- Turns a servo link's lengthwise pull into the sideways motion of a steering bridge.
- Datum: axis of a fixed post at its shoulder; x to the car's left, y rearward, z up, in mm.
- Post: journal 4.97 diameter; a washer closes it at z 10.2.
- Bridge pivot at (0, -20): a bush, 4.47 diameter from z 0 to 3.5, on a 6.5 flange below.
- Servo link at (-25, 0): its ball stands on a face at z 7.0, held by a 2.9 mm thread-forming screw that reaches 7 down.
- Swing: 26.5 degrees each way.
- Play at each pivot: at most 0.05 on diameter, since it shows as wander at the wheels.
- Worst load: 1.4 N m about the post, with the servo stalled against a jammed wheel at full lock.
- 80 a year.

Two arms at right angles on one hub meet their neighbours at different heights. Printed PA12 does this without a tool. Reaming the bores to 5.0 and 4.5 leaves 0.03 mm of play on post and bush, which printing alone would not hold.

The hub is 9 mm across and runs from z 0.15 to 10, so it turns freely between shoulder and washer. The long bore keeps the crank from rocking.

The bridge arm is 3.2 mm thick to suit its bush. The servo lever is as deep as the space to the ball's seat, 6.85 mm, which gives the screw thread over nearly all its 7 mm reach, in a 2.3 mm pilot.

The thin arm governs. At the hub's edge it sees 1.4 x 15.5/20 = 1.1 N m on a section of 3.2 x 7 mm, about 40 MPa. That is near the nylon's limit: acceptable for a rare jam, not as a working load.

The model, in build123d:

```python
"""Bellcrank, about the post's axis; z is counted from the ground, 47.5 mm below the post's shoulder."""

from build123d import *

PILOT = 2.3
BUSH_L = 4
BUSH_FLANGE = (6.5, 0.5)
EYE_T = 3.2
EYE_HOLE = 4.5
EYE_MIDDLE = (BUSH_FLANGE[1] + BUSH_L) / 2  # from the face that the bush stands on
BALL_END_H = 6
BOSS_D = 6.6
TIE_Z = 50
CRANK_ARM = 20
CRANK_LEVER = 25
CRANK_D = 9
CRANK_BORE = 5
CRANK_TOP = 57.5
BRIDGE_TOP = TIE_Z - BALL_END_H / 2
LINK_SEAT = 54.5
ON_BASE = (Align.CENTER, Align.CENTER, Align.MIN)
CUT = Mode.SUBTRACT
X, Y, Z = Vector(1, 0, 0), Vector(0, 1, 0), Vector(0, 0, 1)


def outline(corners):
    """A face through corners (u, v) or (u, v, radius)."""
    with BuildSketch(mode=Mode.PRIVATE) as sketch:
        area = sum(a[0] * b[1] - b[0] * a[1] for a, b in zip(corners, [*corners[1:], corners[0]]))
        Polygon(*[c[:2] for c in (corners if area > 0 else corners[::-1])], align=None)
        for u, v, radius in (c for c in corners if len(c) > 2 and c[2]):
            fillet(sketch.vertices().sort_by_distance((u, v, 0))[0], radius)
    return sketch.sketch


def prism(profile, axis, start, end, mode=Mode.ADD):
    """Extrudes a profile along "x" (drawn in y, z), "y" (in x, z) or "z" (in x, y)."""
    plane, way = {"x": (Plane.YZ.offset(start), X), "y": (Plane.XZ.offset(-start), Y), "z": (Plane.XY.offset(start), Z)}[axis]
    face = outline(profile) if isinstance(profile, list) else profile
    return extrude(plane * face, end - start, dir=way, mode=mode)


def rod(d, start, end, mode=Mode.ADD):
    """A cylinder between two points."""
    start, end = Vector(start), Vector(end)
    with Locations(Plane(start, z_dir=end - start)):
        Cylinder(d / 2, (end - start).length, align=ON_BASE, mode=mode)


CRANK_FOOT = BRIDGE_TOP + EYE_MIDDLE - EYE_T / 2


def lever(tip, tip_d, start, end):
    """A tapered arm from the hub at the origin to a round tip."""
    with BuildSketch(mode=Mode.PRIVATE) as arm:
        along = Vector(tip).normalized()
        across = Vector(-along.Y, along.X)
        add(outline([tuple(p)[:2] for p in (across * 3.8, across * -3.8, Vector(tip) - across * 2.6, Vector(tip) + across * 2.6)]))
        with Locations(tip):
            Circle(tip_d / 2)
    prism(arm.sketch, "z", start, end)


stock = 0.0
driven = True
stock = stock

with BuildPart() as crank:
    rod(CRANK_D, (0, 0, CRANK_FOOT), (0, 0, CRANK_TOP))
    lever((0, -CRANK_ARM), 8, CRANK_FOOT, CRANK_FOOT + EYE_T)
    if driven:
        lever((-CRANK_LEVER, 0), BOSS_D, CRANK_FOOT, LINK_SEAT)
        rod(PILOT, (-CRANK_LEVER, 0, CRANK_FOOT), (-CRANK_LEVER, 0, CRANK_TOP), CUT)
    rod(CRANK_BORE - 2 * stock, (0, 0, CRANK_FOOT), (0, 0, CRANK_TOP), CUT)
    rod(EYE_HOLE - 2 * stock, (0, -CRANK_ARM, CRANK_FOOT), (0, -CRANK_ARM, CRANK_TOP), CUT)

result = crank.part
```
